Datum: the rear end of a motor's can; plus is outward.

- Job: closes the motor, holds the rear bearing and carries the driver board.
- Can: 40 mm outside, 37.95 mm bore; its rim can be rolled inward.
- Bearing: 16 mm across, -5 to 0, free to slide. A wave washer behind it works in 1 mm.
- Wiring ring: 23 to 34 mm across, up to -3.3.
- Five 2 mm sleeves pass outward at x, y = 12.4, 2.2 / 5.4 / 8.6 and -12.4, 5.4 / 8.6. They set the angle.
- Sensor magnet: 10 mm across, turning, 1.8 to 4.3.
- Board: underside at 6, three M2.5 studs on a 15.5 mm radius at 90, 210 and 330 degrees. Its driver sheds 2.5 W through a 7 × 5 × 1.2 mm soft pad at 1.5, 8.
- Cap: slides over, bore 40.2 mm at the seal, sealed to IP53 by a 1 mm O-ring.
- 20,000 a year.

This piece is a bearing seat, a board carrier and a heat sink at once. Die-cast A380 forms the hub, skirt and posts in one shot and conducts the driver's heat. The seats are then turned, and the small holes drilled and tapped.

The skirt presses into the can at 38.0 mm. A groove at its root takes the rolled rim. Between skirt and hub the casting is hollow, which clears the wiring ring.

The bearing's bore is 16.01 mm, so the ring can slide under its spring, and it runs 1 mm deeper for the wave washer. An 11 mm hole gives the magnet 0.5 mm all round.

Three posts, 3 mm high on a 3 mm floor, put the board at 6 mm. A lower boss, 2 mm high, leaves 1 mm for the 1.2 mm pad, which is squeezed into contact. The sleeves get 2.2 mm holes. The O-ring's groove, 38.7 mm across and 1.3 mm wide, lies in the 40 mm rim.

CAD program (build123d, mm):

```python
"""Rear shield."""

import math
from build123d import *

EDGE = 0.2  # broken edges
LEAD_IN = 0.3  # chamfers that guide one piece into another
BEARING_GRIP = 0.01  # added to the bore here, so it is play: the bearing's ring slides
CAN_D = 40
CAN_END_AT = 117
CAN_GRIP = 0.05
ROLL_L = 1.5
ROLL_DEPTH = 0.4
SHIELD_WALL = 3
REAR_HOLE_D = 11
HUB_D = 20.5
CORE_DRAFT = 3
POST_R = 15.5
POST_TURN = 90
POST_D = 5.6
POST_H = 3
POST_THREAD = 2.5
MOTOR_BEARING_D = 16
REAR_BEARING_AT = 112
WAVE_GAP = 1
STATOR_D = 38
DRIVER_X = 1.5
HEAT_PAD_Y = 8
HEAT_PAD_W = 7
HEAT_PAD_L = 5
HEAT_PAD_GAP = 1
TERMINAL_X = 12.4
TERMINAL_Y = 5.4
TERMINAL_PITCH = 3.2
GUIDE_HOLE_D = 2.2
PHASE_HOLES = [(TERMINAL_X, TERMINAL_Y + k * TERMINAL_PITCH) for k in (-1, 0, 1)]
THERMISTOR_HOLES = [(-TERMINAL_X, TERMINAL_Y + k * TERMINAL_PITCH) for k in (1, 0)]
TERMINALS = PHASE_HOLES + THERMISTOR_HOLES
CAP_D = 43
O_GROOVE_D = 38.7
O_GROOVE_W = 1.3
O_GROOVE_Z = 0.8


def contour(way, *rows):
    """Points (diameter, z) along turned steps (d, from, to, first chamfer, last chamfer); way is -1 outside and 1 in a bore."""
    points = []
    for d, z0, z1, first, last in ((*row, 0, 0)[:5] for row in rows):
        points += [(d + 2 * way * first, z0), (d, z0 + first)] if first else [(d, z0)]
        points += [(d, z1 - last), (d + 2 * way * last, z1)] if last else [(d, z1)]
    return points


def outside(*rows):
    return contour(-1, *rows)


def bore(*rows):
    return contour(1, *rows)


def section(skin, hollow=None):
    """Half of a turned piece, between its outer contour and its bore."""
    hollow = hollow or [(0, skin[0][1]), (0, skin[-1][1])]
    with BuildSketch(Plane.XZ) as half:
        with BuildLine():
            Polyline([(d / 2, z) for d, z in skin + hollow[::-1]], close=True)
        make_face()
    return half.sketch


def annulus(d, hole_d, z=0):
    with BuildSketch(Plane.XY.offset(z)) as ring:
        Circle(d / 2)
        Circle(hole_d / 2, mode=Mode.SUBTRACT)
    return ring.sketch


CAN_REAR_BORE = STATOR_D - CAN_GRIP
HUB_H = CAN_END_AT - REAR_BEARING_AT
SKIRT_H, SKIRT_BORE = 4, 34.6
REAR_SHIELD_SKIN = outside((CAN_REAR_BORE + CAN_GRIP, -SKIRT_H, 0, LEAD_IN), (CAN_D, 0, SHIELD_WALL, 0, EDGE))
REAR_SHIELD_BORE = bore((MOTOR_BEARING_D + BEARING_GRIP, -HUB_H, WAVE_GAP, LEAD_IN), (REAR_HOLE_D, WAVE_GAP, SHIELD_WALL))


def rear_hollow():
    """The cast face toward the winding: the hub, the floor round it, and the inside of the skirt."""
    lean = 2 * math.tan(math.radians(CORE_DRAFT))
    return [(HUB_D - lean * HUB_H, -HUB_H), (HUB_D, -0.8), (HUB_D + 1.6, 0), (SKIRT_BORE - 1.6, 0), (SKIRT_BORE, -0.8), (SKIRT_BORE + lean * SKIRT_H, -SKIRT_H)]


def posts(hole_d):
    """Three that carry the board, and a low one under the driver."""
    with BuildPart() as bosses:
        with BuildSketch(Plane.XY.offset(SHIELD_WALL)):
            Circle(CAN_D / 2 - 0.5)
        extrude(amount=-EDGE)
        with BuildSketch(Plane.XY.offset(SHIELD_WALL)):
            with PolarLocations(POST_R, 3, POST_TURN):
                Circle(POST_D / 2)
        extrude(amount=POST_H, taper=CORE_DRAFT)
        with BuildSketch(Plane.XY.offset(SHIELD_WALL)):
            with Locations((DRIVER_X, HEAT_PAD_Y + 0.4)):
                RectangleRounded(HEAT_PAD_W + 0.4, HEAT_PAD_L + 0.6, 1.2)
        extrude(amount=POST_H - HEAT_PAD_GAP, taper=CORE_DRAFT)
        floor = bosses.faces().filter_by(Plane.XY).group_by(Axis.Z)[1][0]
        fillet([edge for wire in floor.inner_wires() for edge in wire.edges()], 0.5)
        Hole(hole_d / 2)
    return bosses.part


with BuildPart() as shield:
    revolve(section(rear_hollow() + REAR_SHIELD_SKIN, REAR_SHIELD_BORE), Axis.Z)
    add(posts(REAR_HOLE_D))
    extrude(annulus(CAP_D, CAN_REAR_BORE - 2 * ROLL_DEPTH, -ROLL_L), ROLL_L, mode=Mode.SUBTRACT)
    extrude(annulus(CAP_D, O_GROOVE_D, O_GROOVE_Z), O_GROOVE_W, mode=Mode.SUBTRACT)
    with BuildSketch():
        with PolarLocations(POST_R, 3, POST_TURN):
            Circle(POST_THREAD / 2)
        with Locations(TERMINALS):
            Circle(GUIDE_HOLE_D / 2)
    extrude(amount=SHIELD_WALL + POST_H, both=True, mode=Mode.SUBTRACT)

result = shield.part
```
